Design a cover for a thermal lens that is closed in transport and folded right back for flight, by a gloved hand. It must stay where it is put.

The hinge axis is the datum. A fixed lug on it, 13 mm wide, holds a slotted spring pin 24 mm long, for 2 mm holes and 2.3 mm across when free. Closed, the cover rests on a lens ring whose front face is 5 mm behind the axis. The ring is centred 34 mm below the axis, is 51 mm across and has a 43 mm opening, which must be covered. The lug reaches 7.5 mm below the axis.

Opened by 270°, the cover lies on the housing's roof, 3 mm below the axis. There it may rise 6 mm above the axis and reach 62 mm back. In a hard landing it sees 4 g. 50 a year.

The cover must lie flat in two places: 5 mm behind the hinge when closed, 3 mm from it when folded back. So I make it 8 mm thick, with the hinge axis 3 mm from its outer face. Both faces then meet their rests without a step.

It is 44 mm wide and 56 long. Seen from the front, that covers the 43 mm opening. The 1 mm chamfer round its edge leaves a slit of up to 0.5 mm at the sides and the lower end, so it keeps knocks out, but not all dust. The hollow on the lens side starts 22 mm below the axis, so that its upper corners end on the ring, 3 mm inside its edge. Started at 11.5, it would run out past the ring and leave a hole 9 mm wide and 2.5 mm deep at each upper corner, which lets grit in to the lens. The lower start adds 1 g, and 0.7 N mm to what the pin must hold. A 13.5 mm gap takes the lug, between two eyes on a barrel 24 mm long.

Friction holds it. The eyes are sintered at 1.96 mm and drilled to 2 mm in line, and the pin presses outward in them. The flap weighs about 14 g, so 4 g at 27 mm asks for 15 N mm; whether the pin holds that is to be tested.

Sintered PA12 gives eyes, gap and hollow in one piece. The hollow on the lens side, 2.5 mm deep, saves about a sixth of the mass.

The part in CadQuery (millimetres):

```python
"""Lens flap. As shut, with its hinge along x at the origin."""

import cadquery as cq

PRINT_PLAY = 0.5  # across an opening that stays as sintered
HUMP_HALF = 31
HINGE_R, HINGE_L, LUG_W, LUG_LOW = 3, 24, 13, 26.5
HINGE_EYE = 1.96
FLAP_W = 44
FLAP_L = 56
FLAP_T = 8
FLAP_CORNER = 12
FLAP_RIM, FLAP_RECESS, FLAP_GROOVE, FLAP_GROOVE_AT = 3, 2.5, (1, 0.6), 2
FLAP_RECESS_FROM = 22  # below the hinge axis, so that the hollow's upper corners end on the lens ring
HINGE_Z = HUMP_HALF + HINGE_R


def flap_plate(inset, depth, thickness):
    """A plate of the flap's outline, drawn in by inset, that starts at depth below the outside."""
    x, tip = FLAP_W / 2, -FLAP_L
    half = [(HINGE_L / 2, 0), (x, -FLAP_CORNER), (x, tip + FLAP_CORNER), (x - FLAP_CORNER, tip)]
    outline = (
        cq.Workplane("XZ")
        .workplane(offset=HINGE_R - depth)
        .polyline(half + [(-c[0], c[1]) for c in half[::-1]])
        .close()
    )
    if inset:
        outline = outline.offset2D(-inset, "intersection")
    return (
        outline.extrude(-thickness)
        .edges("|Y")
        .filter(lambda e: e.Center().z < tip / 2)
        .fillet(8 - inset)
        .edges("|Y")
        .filter(lambda e: tip / 2 < e.Center().z < -FLAP_CORNER / 2)
        .fillet(6 - inset)
    )


slot = HINGE_Z - LUG_LOW + 1

flap = (
    flap_plate(0, 0, FLAP_T)
    .faces("<Y or >Y")
    .edges()
    .filter(lambda e: e.Center().z < -1)
    .chamfer(1)
)

# groove round the edge
groove = flap_plate(0, FLAP_GROOVE_AT, FLAP_GROOVE[0]).cut(
    flap_plate(FLAP_GROOVE[1], FLAP_GROOVE_AT, FLAP_GROOVE[0])
)

# hollow that faces the lens
hollow = flap_plate(FLAP_RIM, FLAP_T - FLAP_RECESS, FLAP_RECESS).cut(
    cq.Workplane().box(FLAP_W, 4 * FLAP_T, 2 * FLAP_RECESS_FROM)
)

hinge = cq.Workplane("YZ").circle(HINGE_R).extrude(HINGE_L / 2, both=True)
# the spring pin presses outward in it
eye = cq.Workplane("YZ").circle(HINGE_EYE / 2).extrude(FLAP_W / 2, both=True)

result = (
    flap.cut(groove)
    .cut(hollow)
    .union(hinge)
    .cut(cq.Workplane().box(LUG_W + PRINT_PLAY, 2 * FLAP_T, 2 * slot))
    .cut(eye)
)
```
